Here's the driven half of a play-free jaw coupling, between a servo motor and a gearbox. Measure from the gearbox's input bearing, outward.

The shaft end is plain, ground to 19.06 mm, and stops at 10.5 mm. In its centre is an M8 thread, 14 mm deep. An oil seal for 28 mm rubs on your part from 0.5 to 6.5 mm. Beyond the seal the cover's bore is 44 mm. A rubber-like star, 12 mm thick, starts at 11.5 mm. It has eight legs, 45° apart, for gaps of 22.5°, and a core of 21.5 mm. Every second space between legs is yours, and the motor's hub fills the others.

Torque is 7 N m, 22 N m at peak, reversing, at 3,000 rpm. No oil may creep along the shaft. The seal will be replaced in service, so the part must come off and go back on. 2,000 a year.

Play and oil both have to be kept out of the shaft joint, which rules out a key. A 19 mm ground bore presses onto the shaft with 0.06 mm of interference. That gives about 180 MPa over 9.5 mm of length, or some 116 N m at a friction of 0.12. Even the loosest fit should hold twice the 22 N m peak.

The neck is 28 mm across and 7 mm long, just enough for the seal. It is ground, and induction-hardened against the lip's wear at 4.4 m/s, so the hub is 42CrMo4.

A 4 mm flange, 42 mm across, clears the 44 mm bore. It carries four jaws, 22.5° wide and 12 mm high, hollow to 22 mm to clear the star's core. Their tips have 1.5 mm lead-ins, so the star finds its way in. Four M4 threads in the gaps between the jaws take a puller when the seal needs changing. Going back on takes some 12 kN: a class 8.8 stud in the shaft's M8 thread, with a nut and a plate across the jaw tips, draws the hub home, and the gearbox's bearings carry none of it.

The part in CadQuery (millimetres):

```python
"""Coupling hub. The origin is at the root of its jaws, which point to +z, outward; the input bearing's face is at z = -11."""

import math
import cadquery as cq

EDGE = 0.5  # lead-in chamfer
BALL = {6201: (12, 32, 10), 16004: (20, 42, 8), 6204: (20, 47, 14), 6205: (25, 52, 15)}  # ISO 15: bore, outside, width
JOINT_X = -111
INPUT_BEARING_X = JOINT_X - BALL[16004][2]
STUB_D = 19
INPUT_SEAL = (28, 38, 6)
COUPLING_D, JAW_D, JAWS, JAW_H, JAW_LEAD = 42, 22, 4, 12, 1.5
JAW_ANGLE = 90 / JAWS
HUB_X, PULLER_PCD, PULLER_M = (-130, -126), 34, 4  # the coupling hub's flange, and the threads that draw it off
STATOR_D = 100


def polar(d, angles):
    return [(d / 2 * math.cos(math.radians(a)), d / 2 * math.sin(math.radians(a))) for a in angles]


def stepped(start, *steps, edge=EDGE, bore=False, origin=None):
    """Half the section of a shaft or bore from (diameter, end) steps, with its outer corners chamfered."""
    way, origin, points = -1 if bore else 1, start if origin is None else origin, []
    radii = [None, *(d / 2 for d, _ in steps), None]
    for (d, end), before, after in zip(steps, radii, radii[2:]):
        r = d / 2
        first, last = (edge if other is None else max(0, min(edge, way * (r - other) / 2)) for other in (before, after))
        points += [(r - way * first, start), (r, start + first)] if first else [(r, start)]
        points += [(r, end - last), (r - way * last, end)] if last else [(r, end)]
        start = end
    return [(r, z - origin) for r, z in points]


COUPLING_HUB = (stepped(HUB_X[0] - INPUT_BEARING_X, (INPUT_SEAL[0], HUB_X[0] - HUB_X[1]), (COUPLING_D, JAW_H), origin=0, edge=2 * EDGE),
                stepped(HUB_X[0] - INPUT_BEARING_X, (STUB_D, 0), (JAW_D, JAW_H), bore=True, origin=0))
JAW_GAPS = [360 / JAWS * k for k in range(JAWS)]


def sectors(angles, width):
    """Wedges about the axis that reach past every coupling part."""
    return [[(0, 0), *polar(2 * STATOR_D, (a - width / 2, a + width / 2))] for a in angles]


def jaw_gaps(body, angles):
    """Cuts the gaps between the jaws, with a lead-in at the tip of each flank."""
    for gap in sectors(angles, 360 / JAWS - JAW_ANGLE):
        body = body.cut(cq.Workplane("XY").polyline(gap).close().extrude(JAW_H))
        body = body.cut(
            cq.Workplane("XY", origin=(0, 0, JAW_H - JAW_LEAD)).polyline(gap).close().extrude(JAW_LEAD, taper=-45)
        )
    return body


outside, inside = COUPLING_HUB
hub = cq.Workplane("XZ").polyline([*outside, *inside[::-1]]).close().revolve(360, (0, 0, 0), (0, 1, 0))
hub = jaw_gaps(hub, JAW_GAPS)
hub = hub.cut(
    cq.Workplane("XY")
    .pushPoints(polar(PULLER_PCD, JAW_GAPS))
    .circle(PULLER_M / 2)
    .extrude(HUB_X[0] - HUB_X[1])
)

result = hub
```
